- Floor of the open gap at the front of a driverless carrier, between its deck and its load plate. It hides the deck's front screws from view. A scanner looks out over it.
- Datum: middle of the deck's front edge, y rearward.
- Deck: 600 mm wide, corners of 30 mm, with a scanner notch 52 mm wide and 18 mm deep in the front edge.
- Screw heads to hide, flush with the deck: (±90, 12), (±225, 12), (±15, 26), and pairs round (±288, 33).
- A V-shaped sheet wall stands on this part. Its outer face, extended past a rounded tip, starts at (0, 11.2) and runs back at 43° to the deck's front edge; its inward foot is 18 mm deep. M4 screws pass down into the deck at (±65.0, 88.2) and (±233.2, 245.0).
- Behind y = 297 another wall stands directly on the deck.
- Thickness at most 1.5 mm. No load but the wall's clamping. Dry indoor use; 40 a year.

Nothing loads this part, so it is a flat 1.21 mm sheet of 5052-H32, laser-cut and powder-coated.

The outline follows the deck 0.5 mm inside its edge, so that it can't stick out. At the back it ends in a V along the inner edge of the wall's foot. The whole foot therefore rests on one thickness, and no sheet is spent where nobody sees it.

Four 4.5 mm holes take the wall's own M4 screws. They clamp the cover too, so it needs no screws of its own, and all the deck's front heads disappear under it.

The scanner's notch is repeated at 52 mm wide. Between notch and V the sheet is still 17.8 mm deep in the middle, which keeps left and right in one piece and in line while it is fitted.

The part in CadQuery (millimetres):

```python
"""Deck cover. The floor of the scanner gap. It hides the front screws, and the prow, the V-shaped wall, clamps it.

The origin is the middle of the deck's top face; the brief's datum lies at y = -433.
"""

import math
import cadquery as cq

THIN = 1.21
FLANGE_HOLE = 12
CLEAR = {2: 2.4, 3: 3.4, 4: 4.5, 5: 5.5, 6: 6.6, 8: 9.0}
BODY_W, BODY_L, CORNER_R = 600, 866, 30
SEAM_Y = 136
RISER_W = BODY_W - 2
RISER_FLANGE = 18
PROW_Y = -143
PROW_ANGLE = 43
PROW_TIP = PROW_Y - RISER_W / 2 * math.tan(math.radians(PROW_ANGLE))
PROW_SCREWS = (100, 330)
SCANNER_W = 50
UPPER_SCANNER_Y = -8


def moved(place, points):
    """Points of a fitting's own plan, in the robot's plan."""
    return [(place * cq.Location((x, y, 0))).toTuple()[0][:2] for x, y in points]


PROW_LEGS = [cq.Location((0, PROW_TIP, 0), (0, 0, 1), side * PROW_ANGLE) for side in (1, -1)]
PROW_HOLES = [p for leg, side in zip(PROW_LEGS, (1, -1)) for p in moved(leg, [(side * s, FLANGE_HOLE) for s in PROW_SCREWS])]


def scanner_notch():
    return (
        cq.Workplane("XY")
        .center(0, -BODY_L / 2 + UPPER_SCANNER_Y)
        .rect(SCANNER_W + 2, SCANNER_W + 2)
        .extrude(THIN)
    )


inner = PROW_TIP + RISER_FLANGE / math.cos(math.radians(PROW_ANGLE))
reach = (-SEAM_Y - inner) / math.tan(math.radians(PROW_ANGLE))
behind = (
    cq.Workplane("XY")
    .polyline([(0, inner), (reach, -SEAM_Y), (BODY_W, -SEAM_Y), (BODY_W, BODY_L), (-BODY_W, BODY_L), (-BODY_W, -SEAM_Y), (-reach, -SEAM_Y)])
    .close()
    .extrude(THIN)
)
cover = (
    cq.Workplane("XY")
    .rect(BODY_W - 1, BODY_L - 1)
    .extrude(THIN)
    .edges("|Z")
    .fillet(CORNER_R - 0.5)
    .cut(behind)
    .cut(scanner_notch())
    .faces(">Z")
    .workplane(origin=(0, 0, 0))
    .pushPoints(PROW_HOLES)
    .hole(CLEAR[4])
)

result = cover
```
